The outer case of a benchtop centrifuge, 2,000 a year, drops over a finished chassis and is wiped with ethanol; spills must drain. From rotor axis and bench (x right, y rearward, z up, mm), M4 chassis nuts lie on both sides at (y,z) (-98,23), (86,23), (122,114); a gasket grips a 194 mm hole in a 3 mm deck, top at 200; a 3 x 14 striker enters at (0,-142); hinges 43 wide over their pins at x ±100, y 120 hang to z 154 before a rear wall with 27 x 8 drain holes at z 150. The lid is as wide as the case, its skirt reaches down to z 195, and it shuts 1 mm behind a joint bowed to a radius of 670, which leans 22 degrees forward through (0,-162.5,226).

The panel slopes 51 degrees through (0,-193.5,193.5). On it, from that point: a 0.28 foil; keys at (-82,-20.5), (-59,-20.5), (-14,-20.5), (32,-20.5), (32,0), (32,20.5), (100,0), (100,20.5); a 42 dial at (66,0); 1 mm panes 58 x 36 at (-75.5,9) and 42 x 36 at (-14,9); and a board 4.8 deep on M3 inserts at (-70.5,-18), (-41,21), (9,-18), (17,16), (85,22), (92,-14).

Dropping over the chassis means an open bottom and rear, which also suits a mould without side cores. The material is flame-retardant ABS, 3 mm thick like the deck that the gasket grips.

The foot tucks in at about 14 degrees. A mould that opened upright would lock there, so it opens 15 degrees forward, and the panel's window and key holes and the deck's openings follow that line. The countersunk side holes and the inserts' holes cannot, and are drilled afterwards.

Behind the panel, six bosses set the board's depth and take the inserts in 4 mm holes, and a pad backs the dial. Foil and panes lie in recesses, so no edge stands proud for a cloth to catch. Cut square to the panel all round, 36 degrees off the pull, the foil's recess would lock in the mould by 0.2 mm at its upper edge. So that edge slopes along the pull, and lies 0.2 mm further up the panel at the face than at the recess's floor.

Kerbs 2 mm high run round the striker's slot and along the front and sides of the hinge openings. Under each hinge is a trough, 47 mm wide at the top for the hinge, which is 43 mm over its pin. Its floor falls to the middle and rear, where a 24 mm spout passes through the drain hole. To let the spouts in, the case is lowered 9 mm forward of its place and then pushed back.

CAD program (build123d, mm):

```python
"""Housing."""

import math
from functools import cache
from build123d import *

WALL = 3
HEM, BAND, SHOULDER, DECK, RIDGE = 9, 45, 192.5, 200, 226  # heights: lower edge, top of the foot, side, deck, brow
HALF, HALF_Y = 119, -151  # half the width at the lid's front corners
TAPER, DRAFT = 3.1, 0.5  # the sides spread to the rear and downward
BACK_Y, BACK_LEAN = 145, 4
FRONT_Z, FRONT_LEAN, CHIN = 160, 2.5, 7.5  # the front overhangs, and its foot is tucked in
SWEEP_Y, SWEEP = -130, 2.5  # from here the lower edge sweeps up to the front
CORNER = [(120.4, -135), (117.5, -178), (114.5, -197), (107.5, -211), (96, -218.5)]  # plan of a front corner at FRONT_Z
WAVE = [(-73, -223), (-48, -224.5), (-25, -222.5), (0, -218.5), (33, -216), (65, -217.5), (86, -219.5)]  # and between the corners
PULL = 15  # the mould opens this far forward of upright
BOW_Y, BOW_R, BOW_LEAN = -162.5, 670, 22  # bowed joint between brow and lid
STEP = 6  # the deck stands in from the sides
MOUTH_R = 97
KERB = 2  # round the deck's openings, so that spills run off
SIDE_SCREWS = [(-98, 23), (86, 23), (122, 114)]  # y, z
PANEL_AT, PANEL_SLOPE = (0, -193.5, 193.5), 51
FOIL, FOIL_TOP, FOIL_MARGIN, EMBOSS = 0.28, 31, 2.8, 0.6
KEY_ROW = 20.5
KEY_HEIGHT = 5
KEY_PLAY = 0.1
KEYS = [(-82, -KEY_ROW), (-59, -KEY_ROW), (-14, -KEY_ROW), (32, -KEY_ROW), (32, 0), (32, KEY_ROW), (100, 0), (100, KEY_ROW)]
DIAL, DIAL_D = (66, 0), 42
SPEED_AT, SPEED_W, TIME_AT, TIME_W, WINDOW_H = (-75.5, 9), 45, (-14, 9), 29, 23
WINDOWS = [(SPEED_AT, SPEED_W), (TIME_AT, TIME_W)]
PANE, PANE_LAP = 1, 13
PANEL_DEPTH = KEY_HEIGHT + KEY_PLAY + FOIL - EMBOSS  # of the board under the panel's face
PANEL_SCREWS = [(-70.5, -18), (-41, 21), (9, -18), (17, 16), (85, 22), (92, -14)]
SHEET = 2
HINGE_X = 100
TROUGH_W, TROUGH_Y, TROUGH_Z, TROUGH_WALL, SPOUT_W, SPOUT_L = 47, 85, 150, 2.5, 24, 3  # closed troughs under the hinges drain through the rear wall
LOCK_Y = -142
STRIKER_W = 14
LOW, HIGH = (Align.CENTER, Align.CENTER, Align.MIN), (Align.CENTER, Align.CENTER, Align.MAX)


def sin(degrees): return math.sin(math.radians(degrees))


def cos(degrees): return math.cos(math.radians(degrees))


def tan(degrees): return math.tan(math.radians(degrees))


def half_width(y, z): return HALF + (y - HALF_Y) * tan(TAPER) + (RIDGE - z) * tan(DRAFT)


def back(z): return BACK_Y - (z - HEM) * tan(BACK_LEAN)


DRAW = Vector(0, -sin(PULL), cos(PULL))
PANEL = Plane(PANEL_AT, (1, 0, 0), (0, -sin(PANEL_SLOPE), cos(PANEL_SLOPE)))
BACK = Plane((0, BACK_Y, HEM), (1, 0, 0), (0, -cos(BACK_LEAN), -sin(BACK_LEAN)))  # the rear wall's outside; z points inward
HEM_FRONT = Plane((0, SWEEP_Y, HEM), (1, 0, 0), (0, sin(SWEEP), cos(SWEEP)))
GATE_LAND = Plane((0, back(DECK - WALL), DECK - WALL), (1, 0, 0), (0, cos(PULL), sin(PULL)))  # the deck's rear edge, along the pull
SPOUT = Plane((0, back(TROUGH_Z) + SPOUT_L, TROUGH_Z), (1, 0, 0), -GATE_LAND.z_dir)  # the spouts' ends; z points inward
SIDE_SEATS = [Location(Plane((s * half_width(y, z), y, z), z_dir=(s, -tan(TAPER), tan(DRAFT)))) for s in (-1, 1) for y, z in SIDE_SCREWS]
PANEL_SEATS = [Location(PANEL) * Pos(*at, -FOIL) for at in PANEL_SCREWS]


def plan(z, inset, tuck=0):
    """The housing's outline at a height."""
    points, shift = [(-x, y) for x, y in CORNER] + WAVE + CORNER[::-1], (FRONT_Z - z) * tan(FRONT_LEAN) + tuck
    steps = [sum(math.dist(*pair) for pair in zip(points[:k], points[1:])) for k in range(len(points))]
    spread = half_width(CORNER[0][1] + shift, z) / CORNER[0][0]
    points = [Vector(x * spread, y + shift, z) for x, y in points]
    ends = [Vector(sin(TAPER), -cos(TAPER)), Vector(sin(TAPER), cos(TAPER))]
    outer = Edge.make_spline(points, ends, parameters=steps, scale=False)
    inward = [Vector(0, 0, 1).cross(outer.tangent_at(p)) * inset for p in points]
    front = Edge.make_spline([p + n for p, n in zip(points, inward)], ends, parameters=steps, scale=False)
    rear = [front @ k + Vector(s * tan(TAPER), 1) * (BACK_Y + 20 - (front @ k).Y) for k, s in ((1, 1), (0, -1))]
    return Face(Wire([front, *Wire.make_polygon([front @ 1, *rear, front @ 0], close=False).edges()]))


@cache
def hull(inset):
    with BuildPart() as body:
        loft([plan(HEM, inset, CHIN), plan(BAND, inset), plan(RIDGE + 5, inset)], ruled=True)
    return body.part


def flanks(inset, low, high):
    """A slab between the housing's two sides."""
    with BuildPart() as slab:
        for z in (low, high):
            with BuildSketch(Plane.XY.offset(z)):
                Polygon(*[(s * (half_width(y, z) - inset), y) for s, y in ((-1, -200), (1, -200), (1, 200), (-1, 200))], align=None)
        loft()
    return slab.part


def bow(inset):
    """All that lies behind the brow."""
    return Location((0, BOW_Y, RIDGE), (BOW_LEAN, 0, 0)) * Pos(0, BOW_R, 0) * Cylinder(BOW_R - inset, 500, mode=Mode.PRIVATE)


@cache
def housing_body(inset):
    with BuildPart() as bay:
        with Locations((0, 0, SHOULDER - inset)):
            Box(400, 500, 60, align=LOW)
        add(flanks(STEP + inset, SHOULDER - 10, DECK - inset), mode=Mode.SUBTRACT)
        add(bow(-inset), mode=Mode.INTERSECT)
    with BuildPart() as body:
        with BuildSketch(Plane.YZ) as side:
            chin, top = PANEL.from_local_coords((0, -70, -inset)), RIDGE - inset
            brow = (chin.Y + (top - chin.Z) / tan(PANEL_SLOPE), top)
            Polygon((chin.Y, 0), (200, 0), (200, top), brow, (chin.Y, chin.Z), align=None)
            fillet(side.vertices().sort_by_distance((*brow, 0))[0], 8 - inset)
        extrude(amount=200, both=True)
        add(hull(inset), mode=Mode.INTERSECT)
        add(bay.part, mode=Mode.SUBTRACT)
    return body.part


@cache
def foil_outline(margin):
    with BuildPart() as front:
        add(PANEL.to_local_coords(hull(margin)))
        split(bisect_by=Plane.XY, keep=Keep.BOTTOM)
    with BuildSketch() as outline:
        add(front.faces().filter_by(Plane.XY))
        with Locations((0, FOIL_TOP + FOIL_MARGIN - margin)):
            Rectangle(300, 60, align=LOW[1:], mode=Mode.SUBTRACT)
    return outline.sketch


def panel_openings():
    """The foil's bed, square to the face but for its upper edge; that edge, the panes' rebates and the holes under it follow the pull."""
    along = PANEL.to_local_coords(PANEL.origin - DRAW)
    along /= -along.Z
    with BuildPart() as room:
        with BuildSketch():
            add(foil_outline(FOIL_MARGIN))
        extrude(amount=FOIL, dir=(0, 0, -1))
        extrude(room.faces().sort_by(Axis.Y)[-1], amount=FOIL, dir=(0, 1, 0))  # room for the upper edge's slope
        split(bisect_by=Plane((0, FOIL_TOP, -FOIL), z_dir=(0, 1, along.Y)), keep=Keep.BOTTOM)
        with Locations((*DIAL, -FOIL)):
            Cone(DIAL_D / 2 + 0.1, DIAL_D / 2 + EMBOSS + 0.1, EMBOSS, align=HIGH)
        with BuildSketch(Plane.XY.offset(-FOIL)):
            for at, width in WINDOWS:
                with Locations(Vector(at) - (0, along.Y * PANE / 2)):
                    Rectangle(width + PANE_LAP + 0.4, WINDOW_H + PANE_LAP + 1.2)
        extrude(amount=PANE * along.length, dir=along.normalized())
        with BuildSketch(Plane.XY.offset(-FOIL)):
            for at, width in WINDOWS:
                with Locations(Vector(at) - (0, along.Y * PANE * 1.5)):
                    Rectangle(width + PANE_LAP - 4, WINDOW_H + PANE_LAP - 5)
            with Locations([(x, y - along.Y * PANE) for x, y in KEYS]):
                Circle(6)
        extrude(amount=(WALL - FOIL) * along.length, dir=along.normalized())
    return Location(PANEL) * room.part


def striker_slot(grow):
    return Pos(0, LOCK_Y + 1) * RectangleRounded(7 + 2 * grow, STRIKER_W + 6 + 2 * grow, 2 + grow, mode=Mode.PRIVATE)


def trough_outline(grow, z):
    """It narrows downward, and runs on past the rear wall."""
    depth = DECK - WALL / 2 - z
    outline = RectangleRounded(TROUGH_W + 2 * (grow - depth * tan(1)), 80, 6 + grow, align=LOW[1:], mode=Mode.PRIVATE)
    return Pos(HINGE_X, TROUGH_Y - grow + depth * tan(PULL + 3)) * outline


@cache
def troughs(grow, top):
    """Their floors fall toward the middle and the rear."""
    with BuildPart() as trough:
        for z in (TROUGH_Z - 10, top):
            with BuildSketch(Plane.XY.offset(z)):
                add(trough_outline(grow, z))
        loft()
        for s in (-1, 1):
            split(bisect_by=Plane(SPOUT.origin + (HINGE_X, 0, -grow), z_dir=(s * tan(10), tan(3), 1)))
        mirror(about=Plane.YZ)
    return trough.part


def deck_openings():
    with BuildPart() as room:
        with BuildSketch(Plane.XY.offset(DECK - WALL / 2)):
            Circle(MOUTH_R)
            add(striker_slot(0))
        extrude(amount=WALL + KERB, dir=DRAW, both=True)
        add(troughs(0, DECK + 2 * KERB))
    return room.part


@cache
def housing_moulding():
    with BuildPart() as spouts:
        with Locations(SPOUT.origin), GridLocations(2 * HINGE_X, 0, 2, 1):
            Box(SPOUT_W, 20, 20)
        split(bisect_by=SPOUT)
    with BuildPart() as trough_walls:
        add(troughs(TROUGH_WALL, DECK - WALL / 3))
        with BuildPart(mode=Mode.SUBTRACT):
            with Locations(BACK.offset(SHEET + 0.3)):
                Box(300, 500, 80, align=HIGH)
            add(spouts.part, mode=Mode.SUBTRACT)
    with BuildPart() as housing:
        add(housing_body(0))
        face = housing.faces().filter_by(PANEL).sort_by(SortBy.AREA)[-1]
        brow = housing.faces().filter_by(GeomType.CYLINDER).sort_by(Axis.Y)[0]
        top = housing.faces().sort_by(Axis.Z)[-1]
        walls = housing.faces().filter_by(GeomType.BSPLINE).edges()
        fillet([edge for edge in face.edges() + brow.edges() + top.edges() if edge in walls], 2)
        with BuildSketch(Plane.XY.offset(DECK - WALL / 2)):
            add([striker_slot(KERB), trough_outline(KERB, DECK)])
            mirror(about=Plane.YZ)
        extrude(amount=(WALL / 2 + KERB) / DRAW.Z, dir=DRAW)
        add(housing_body(WALL), mode=Mode.SUBTRACT)
        split(bisect_by=BACK)
        split(bisect_by=HEM_FRONT)
        split(bisect_by=GATE_LAND, keep=Keep.BOTTOM)
        add(trough_walls.part)
        with Locations(PANEL.offset(0.5 - WALL)):  # bosses for the board's inserts, and a pad under the dial
            rise = PANEL_DEPTH - WALL + 0.5
            with Locations(PANEL_SCREWS):
                Cone(3.9, 3.9 + 0.8 * rise, rise, align=HIGH)
            with Locations(DIAL):
                Cone(DIAL_D / 2 - 2, DIAL_D / 2 - 2 + rise, rise, align=HIGH)
        add([panel_openings(), deck_openings()], mode=Mode.SUBTRACT)
        with BuildPart(mode=Mode.SUBTRACT):  # seam down each side, from the lid's corner
            with Locations(Location((0, -138.3, SHOULDER), (PULL, 0, 0))):
                Box(300, 0.6, 420)
            add(hull(0.4), mode=Mode.SUBTRACT)
            split(bisect_by=Plane.XY.offset(SHOULDER + 0.2), keep=Keep.BOTTOM)
            split(bisect_by=Plane.XY.offset(HEM))
    return housing.part


with BuildPart() as housing:
    add(housing_moulding())
    with Locations(SIDE_SEATS):
        CounterSinkHole(2.25, 4.5, 6, 90)
    with Locations(PANEL_SEATS):
        Hole(2, 6)

result = housing.part
```
